This rail spans the width of a bench cabinet's frame, between two upright posts whose facing sides are 660 mm apart. Each post has a slot down that side, with a mouth 10.2 mm wide between lips 4.5 mm thick and a 20 mm wide space behind them. A 7.5 mm hole through the post, in line with the rail's axis, admits a key. A worktop or floor lies along the rail's top, and in the worst case puts 240 N on its middle. At the rear, a panel is screwed to it with an M8 screw 330 mm from either end. Sixty cabinets a year take four rails each, 240 in all, for use in a laboratory.

The span is fixed at 660 mm, so what remains is a section that is stiff, takes a nut at mid-length and can be joined without welding. Slotted 45 x 45 mm aluminium profile does all three. With a second moment of about 157,000 mm⁴, 240 N at the middle bends it 240 x 660³ / (48 x 69,000 x 157,000) = 0.13 mm, which a worktop will not show.

The bar is sawn square and its 8.5 mm core tapped M10 at both ends. An M10 x 25 button screw sits behind the post's lips, passes their 4.5 mm and leaves 20.5 mm in the rail. The thread is 24 mm deep, so the screw pulls tight before it runs out. The surface is anodised.

The part in CadQuery (millimetres):

```python
"""Cross rail."""

import cadquery as cq

WIDTH = 762
PROFILE, SLOT, LIP, SLOT_DEEP, CORE = 45, 10.2, 4.5, 13.5, 8.5  # 45 x 45 profile with slot 10
PANE_T = 6
FRAME_X = WIDTH / 2 - PANE_T - PROFILE / 2
CROSS_RAIL_L = 2 * FRAME_X - PROFILE
RAIL_THREAD = 24


def profile_bar(length):
    half = PROFILE / 2
    slot = [(SLOT / 2, half + 1), (SLOT / 2, half - LIP), (10, half - LIP), (10, 12.5), (5.5, half - SLOT_DEEP)]
    bar = (
        cq.Workplane("XY")
        .box(PROFILE, PROFILE, length, centered=(True, True, False))
        .edges("|Z")
        .fillet(3)
    )
    groove = cq.Workplane("XY").polyline([(-a, b) for a, b in slot] + slot[::-1]).close().extrude(length)
    for i in range(4):
        bar = bar.cut(groove.rotate((0, 0, 0), (0, 0, 1), 90 * i))
    pockets = (
        cq.Workplane("XY")
        .rarray(32.5, 32.5, 2, 2)
        .rect(8, 8)
        .extrude(length)
        .edges("|Z")
        .fillet(1)
    )
    return bar.cut(pockets).faces(">Z").workplane(origin=(0, 0, 0)).hole(CORE)


length = CROSS_RAIL_L
thread = RAIL_THREAD

bar = (
    profile_bar(length)
    .faces("<Z")
    .workplane(origin=(0, 0, 0))
    .hole(10, thread)
    .faces(">Z")
    .workplane(origin=(0, 0, 0))
    .hole(10, thread)
)

result = bar
```
